- Carries the bevel pinion of a robot's elbow on the output hub of its drive.
- Datum: the hub's flat face, measured outward along the axis.
- Hub: 36 mm across; a ring-shaped pilot of 19.96 mm, open inside to 14 mm and 6 mm deep, stands 2 mm proud; six M3 threads and a 3 mm dowel on a 29 mm circle.
- Pinion: bore 10.02 mm, hub 18 mm across; the bore runs from 4 to 17.8 mm, and a 4 mm hardened cross pin at 7.5 mm holds the pinion.
- Torque up to 15 N m, both ways. The teeth, about 15 mm out, push sideways with some 1.6 kN.
- The guard round it is 37.6 mm inside and holds grease.
- 40 a year.

With 15 N m on a 10 mm stub, the cross pin presses the edges of its hole with about 6 × 15,000 / (4 × 10²) = 225 MPa, and the load reverses. That is too much for a common aluminium alloy over a long life. The flange is 42CrMo4, bought already tempered, so it needs no heat treatment after turning.

Stub and disc are one piece, so the pin is the only joint between pinion and disc. The disc is 36 mm across, like the hub, and clears the guard by 0.8 mm. It fills the 4 mm behind the pinion. The stub is 13.5 mm long and ends just inside the pinion's bore.

A recess 2.1 mm deep fits over the hub's pilot and leaves 0.1 mm below it, so the disc seats on its rim. Only 1.9 mm of floor remains under it. This is one of two weak places, and with the recess open right across it would be too weak. The tooth force bends it with 1.6 kN × 12 mm = 19.2 N m. As a plate held at the recess's edge, behind the 10 mm stub, it would bear about 1.15 × 19,200 / (10 × 1.9²) = 610 MPa, and the load reverses; tempered 42CrMo4 stands some 500 MPa of that over a long life, and less at a sharp corner.

So the recess is a ring: its middle stays standing, 13.5 mm across and level with the rim, 0.25 mm clear of the pilot's opening all round, and the ring's corners have 0.4 mm radii. The metal behind the stub is 4 mm thick, and the 1.9 mm left round it bears about 280 MPa. The other weak place is the stub's cross hole, and there the stub is too weak as drawn: 12 N m on some 31 mm³ make about 380 MPa, and the hole's notch effect raises that about 1.8 times, to some 680 MPa. Its first 6.5 mm from the disc would have to be 12 mm across. It would then have some 74 mm³ at the hole and bear about 160 MPa, or some 300 MPa with the notch. That can only be made together with a pinion whose bore is opened to 12.02 mm over the first 7 mm, which leaves its hub a 3 mm wall; the present pinion, with 10.02 mm all through, wouldn't go on. The lead engineer must decide on both parts before the flange is made. The bending of both places under the tooth force is to be tested.

The model, in CadQuery:

```python
"""Pinion flange. The hub's flat face lies at z = -6, and outward is -z."""

import cadquery as cq

CLEAR = {3: 3.4}
LEAD_IN = 0.4
TIGHT = 0.02  # taken off the hole of a pressed pin, added to that of a sliding dowel

PLATE = 5
HUB = 36
PILOT = 20
DOWEL = 3
OUTPUT_COUNT = 6
OUTPUT_PCD = 29
HUB_GAP = 1  # between the link that carries a drive and the one that it turns

PINION_FLANGE = 4
PINION_PIN = 22.5
RECESS_CORE = 13.5  # stays standing in the recess, inside the pilot's opening
RECESS_RADIUS = 0.4

face, apex = -(PLATE + HUB_GAP), -36
floor = face - 2.1  # of the recess
tip = apex + 12.5

flange = (
    cq.Workplane("XZ")
    .polyline([
        (0, tip),
        (10 / 2 - LEAD_IN, tip),
        (10 / 2, tip + LEAD_IN),
        (10 / 2, face - PINION_FLANGE),
        (HUB / 2, face - PINION_FLANGE),
        (HUB / 2, face),
        (PILOT / 2 + LEAD_IN, face),
        (PILOT / 2, face - LEAD_IN),
        (PILOT / 2, floor),
        (RECESS_CORE / 2, floor),
        (RECESS_CORE / 2, face),
        (0, face),
    ])
    .close()
    .revolve(360, (0, 0, 0), (0, 1, 0))
)
flange = (
    flange.edges("%CIRCLE")
    .edges(cq.selectors.BoxSelector((-1, -1, floor - 0.01), (1, 1, floor + 0.01)))
    .fillet(RECESS_RADIUS)
)

# The output's screws leave the y axis to the dowel.
screws = (
    cq.Workplane("XY", origin=(0, 0, face))
    .polarArray(OUTPUT_PCD / 2, 0, 360, OUTPUT_COUNT)
    .circle(CLEAR[3] / 2)
    .extrude(-PINION_FLANGE)
)
dowel = (
    cq.Workplane("XY", origin=(0, OUTPUT_PCD / 2, face))
    .circle((DOWEL + TIGHT) / 2)
    .extrude(-PINION_FLANGE)
)
pin = (
    cq.Workplane("XZ", origin=(0, 0, apex + PINION_PIN))
    .circle((4 - TIGHT) / 2)
    .extrude(10, both=True)
)

result = flange.cut(screws).cut(dowel).cut(pin)
```
